- Stiffens the bow of a small boat's 3 mm aluminium deck, where the battery case bears on it. It lies across the boat against the deck's underside.
- Datum: the boat's centreline, along one straight line across the deck.
- The case's two forward M5 screws come through at ±95 mm.
- The deck offers four more M5 holes on the same line, at ±146 and ±169 mm.
- Rope knots under the deck leave 16 mm free ahead of the line.
- The forward screws bring 100 N together: half of a 4.1 kg case at 5 g.
- Salt spray and frequent wetting.
- 100 a year.

All six holes lie on one line, so a straight flat bar does the job. I saw it from 20 × 5 mm 6061-T6, 360 mm long, drill six 5.5 mm holes in a jig and anodise it all over.

As a beam held only by its outermost screws, it sees 50 N × 74 mm = 3.7 N m at the case screws. The 5.5 mm hole leaves 14.5 mm of width there, a section modulus of 60 mm³, so the stress is 61 MPa. The alloy yields at about 240 MPa. Half the width is 10 mm, which clears the knots by 6 mm. An angle section would be stiffer, but that isn't needed.

CAD program (OpenSCAD, mm):

```openscad
// Bow bar.

$fn = 96;

SIDES = [-1, 1];  // starboard, port
CLEAR_5 = 5.5;  // ISO 273 clearance hole
// stiffener under the case
BAR_L = 360;
BAR_W = 20;
BAR_T = 5;
BAR_SCREWS_Y = [146, 169];
CASE_BOLT_Y = 95;
eps = 0.01;

module hole(y) {
    translate([0, y, -eps])
        cylinder(d = CLEAR_5, h = BAR_T + 2 * eps);
}

module bar() {
    difference() {
        translate([-BAR_W / 2, -BAR_L / 2, 0])
            cube([BAR_W, BAR_L, BAR_T]);
        for (s = SIDES) {
            hole(s * CASE_BOLT_Y);
            for (y = BAR_SCREWS_Y)
                hole(s * y);
        }
    }
}

bar();
```
